A folding drone arm swings 110° on this pin, which also ties the body together. Take the top of the lower deck as z = 0. The upper deck's underside is at 14 mm; both decks are 0.8 mm thick, with 3 mm holes. Beyond each deck a shell boss has a 3.3 mm hole, 1.3 mm deep, to be centred by the pin, and an M2 screw comes through it along the axis, its tip 2.2 mm inside the inner face of the deck. The arm's two bushes have 3.5 mm bores and 6.5 mm flanges. Their middles are at 3.0 and 11.2 mm, and the lower flange must run at 0.5 mm. A side blow on the arm puts about 145 N on each bush. The aircraft is weighed to the gram, and its maker needs 400 pins a year.

Each bush pushes 145 N about 3.4 mm from the middle of the nearest deck, which bends the pin with 490 N mm. With a 3.45 mm journal, hollowed by its M2 thread, that gives 490 / 3.6 = 140 MPa. Turned 7075-T6 takes this at a third of the mass of steel.

The ends step down to 3 mm, so the shell screws clamp each deck on a shoulder and not on the arm, which keeps its end play. The lower end is 3.04 mm and is pressed in; the upper one is 2.95 mm, so the upper deck drops on. Both are 1.8 mm long: they pass the deck by 1 mm and centre the shell. Chamfers of 0.3 mm help four pins find their holes at once.

A 5.5 mm collar, 0.5 mm high, carries the lower flange clear of the deck. Each end is tapped 5 mm deep, where the screw enters 4 mm.

CAD program (CadQuery, mm):

```python
"""Hinge pin. The shell screws clamp each deck on one of its shoulders, so that the arm keeps its end play."""

import cadquery as cq

SLOT_H = 14
M2 = 2
M2_CORE = 1.6
RUN = 0.05
LEAD_IN = 0.3
PIN_D = 3.5
PIN_COLLAR = 5.5
PIN_THREAD = 5
PIN_DRILLED = 6
SPIGOT_D, SPIGOT_L, SPIGOT_PRESS = 3, 1.8, 0.04  # the pin's ends pass the decks and locate the shells; the lower one is pressed in
BUSH_T = 0.5

result = (
    cq.Workplane("XY")
    .workplane(offset=-SPIGOT_L)
    .circle((SPIGOT_D + SPIGOT_PRESS) / 2)
    .extrude(SPIGOT_L)
    .faces(">Z")
    .workplane()
    .circle(PIN_COLLAR / 2)
    .extrude(BUSH_T)
    .faces(">Z")
    .workplane()
    .circle((PIN_D - RUN) / 2)
    .extrude(SLOT_H - BUSH_T)
    .faces(">Z")
    .workplane()
    .circle((SPIGOT_D - RUN) / 2)
    .extrude(SPIGOT_L)
    .faces("<Z or >Z")
    .edges()
    .chamfer(LEAD_IN)
    .faces(">Z")
    .workplane()
    .cboreHole(M2_CORE, M2, PIN_THREAD, PIN_DRILLED)
    .faces("<Z")
    .workplane()
    .cboreHole(M2_CORE, M2, PIN_THREAD, PIN_DRILLED)
)
```
